A picking robot holds cartons with a suction cup. We need the piece that carries the cup out in front of the tool adapter and brings it vacuum.

Datum is the adapter's front face. The adapter has an M12 x 1.5 thread, 14.5 mm deep. Air enters that hole from the side through a 3.5 mm drilling, which begins 10.75 mm below the face and must stay open. A low M12 nut, 6 mm thick, locks the piece against the face. The cup's fitting has an M10 x 1 thread 15 mm deep; its rear face must sit 94 mm in front of the datum, and it is 33 mm long.

The supply hose has a 4 mm bore, at 0.6 bar of vacuum. In a collision the fitting may be pushed sideways with 150 N, and nothing may stay bent. 200 a year, indoors.

The sideways push decides the material. At the fitting's far end, 127 mm out, 150 N gives 19 Nm at the adapter. The M12 thread's core with a 4 mm bore resists with about 100 mm³, which makes 190 MPa. S355 steel yields at 355. Aluminium 6061 at about 276 would also survive, but with less in hand.

So the stem is heavy-wall steel tube, 12 mm outside, turned and threaded at both ends. Its 4 mm bore matches the hose and does not throttle it.

The rear thread enters 10.5 mm and stops just short of the air drilling. It runs on 8 mm in front of the face for the lock nut. At 94 mm a shoulder seats the fitting, followed by 13 mm of M10 x 1, short of the fitting's 15 mm. A relief of 8.4 mm behind that thread lets the fitting close on the shoulder. Nickel plating, 8 µm, keeps off rust.

The part in CadQuery (millimetres):

```python
"""Tool stem."""

import cadquery as cq

STEM_D = 12
STEM_L = 94

STEM_IN, STEM_END, STEM_BORE, CUP_THREAD = 10.5, 13, 4, 10  # both threads are made tight with sealant
STEM_RELIEF = (8.4, STEM_L, STEM_L + 2)

root, z0, z1 = STEM_RELIEF
# (radius, z) corners
STEM = [
    (STEM_BORE / 2, -STEM_IN),
    (STEM_D / 2 - 1, -STEM_IN),
    (STEM_D / 2, -STEM_IN + 1),
    (STEM_D / 2, STEM_L - 0.3),
    (STEM_D / 2 - 0.3, STEM_L),
    (root / 2, z0),
    (root / 2, z1),
    (CUP_THREAD / 2, z1),
    (CUP_THREAD / 2, STEM_L + STEM_END - 0.7),
    (CUP_THREAD / 2 - 0.7, STEM_L + STEM_END),
    (STEM_BORE / 2, STEM_L + STEM_END),
]

stem = cq.Workplane("XZ").polyline(STEM).close().revolve(360, (0, 0), (0, 1))

result = stem
```
